Two of these pieces hold the pin about which a standing robot's saddle arm swings, between the user's knees. Take the pin's axis as datum, x rearward and z up.

The pin is 16 mm. The pieces' inner faces stand 44 mm apart, and the 30 mm wide arm turns 60° between them. With the user seated, the arm's foot hangs 121 mm below the pin and should be hidden from the shins.

The frame offers two level cross tubes, 25 mm deep and 40 mm high. Their rear faces are at x = -92 and their middles at z = -78 and z = -15. The pieces pass through slits in a cover that run from z = -132 to z = +32.

When a 100 kg user sits on the saddle's rear edge, each piece takes 2.05 kN from the pin, forward and about 52° upward. 2,000 a year.

Pin load, tube positions and the swinging arm set this shape. I cut it from 8 mm S355 plate by laser, with no bends. The pin bears 2,050 / (16 x 8) = 16 MPa, so the thickness is generous for strength and helps against sideways lean.

Two notches open toward the front take the cross tubes to 19 mm of their 25 mm depth. They are 40.8 mm high, 0.4 mm clear above and below a rolled tube. The plate slides on from behind, sits square by itself and is welded to both tubes.

The lower edge runs 128 mm below the pin, just past the seated arm's foot, and the rear edge 80 mm behind it. The rear corners have radii of 58 and 32 mm, as they stand between the user's knees. The 16 mm hole is reamed through both plates in line after welding, and a 0.5 mm chamfer leads the pin in.

The model, in CadQuery:

```python
"""Pivot cheek. Two of them stand out between the knees and carry the arm. The origin is the arm's pivot.

Drawn in side view: x runs rearward, y up, and z through the thickness, toward the side that the pin comes in from.
The places (x, z) below are measured from the robot's drive axle and the floor, and are then moved to the pivot."""

import math
import cadquery as cq

LEAD_IN = 0.5


def toward(start, length, angle):
    """The point (x, z) that lies so far from start, at that angle above +x."""
    return (start[0] + length * math.cos(math.radians(angle)), start[1] + length * math.sin(math.radians(angle)))


def rounded_plate(corners, thickness):
    """A plate on the XY plane through corners (x, y) or (x, y, radius)."""
    plate = cq.Workplane("XY").polyline([c[:2] for c in corners]).close().extrude(thickness)
    for c in corners:
        if len(c) > 2:
            plate = plate.edges("|Z").edges(cq.selectors.NearestToPointSelector((c[0], c[1], thickness / 2))).fillet(c[2])
    return plate


ARM_ROOT, ARM_ANGLE = (358, 500), 60  # the arm's middle line, where it comes up between the knee shells
ARM_CRANK = (-27, 103)  # along the arm, and above its middle: the pivot lies just ahead of and under the user's knees, so the saddle follows the thighs and stays over the castors
ARM_PIVOT = toward(toward(ARM_ROOT, ARM_CRANK[0], ARM_ANGLE), ARM_CRANK[1], ARM_ANGLE + 90)
WELD_PLAY = 0.4
UPRIGHT_X = (63, 138)
CROSS_TUBE = (25, 40)  # deep, high
KNEE_Z = 450
TOP_TUBE_Z = 513
CHEEK_T = 8
CHEEK_Z = (400, 556)
CHEEK_BACK = 335
ARM_PIN_D = 16

front = UPRIGHT_X[1] + 6
corners = [(front, 418), (200, CHEEK_Z[0], 30), (CHEEK_BACK, CHEEK_Z[0], 32), (CHEEK_BACK, CHEEK_Z[1], 58), (front + 22, CHEEK_Z[1], 10), (front + 8, 540), (front, 540)]
cheek = rounded_plate([(c[0] - ARM_PIVOT[0], c[1] - ARM_PIVOT[1], *c[2:]) for c in corners], CHEEK_T)

cross_tubes = (
    cq.Workplane("XY")
    .pushPoints([(UPRIGHT_X[1] - ARM_PIVOT[0], z - ARM_PIVOT[1]) for z in (KNEE_Z, TOP_TUBE_Z)])
    .rect(2 * CROSS_TUBE[0], CROSS_TUBE[1] + 2 * WELD_PLAY)
    .extrude(CHEEK_T)
    .edges("|Z")
    .fillet(4)
)
cheek = cheek.cut(cross_tubes)

# the pin's hole, with a chamfer at its mouth
cheek = cheek.faces(">Z").workplane(origin=(0, 0, CHEEK_T)).cskHole(ARM_PIN_D, ARM_PIN_D + 2 * LEAD_IN, 90)

result = cheek
```
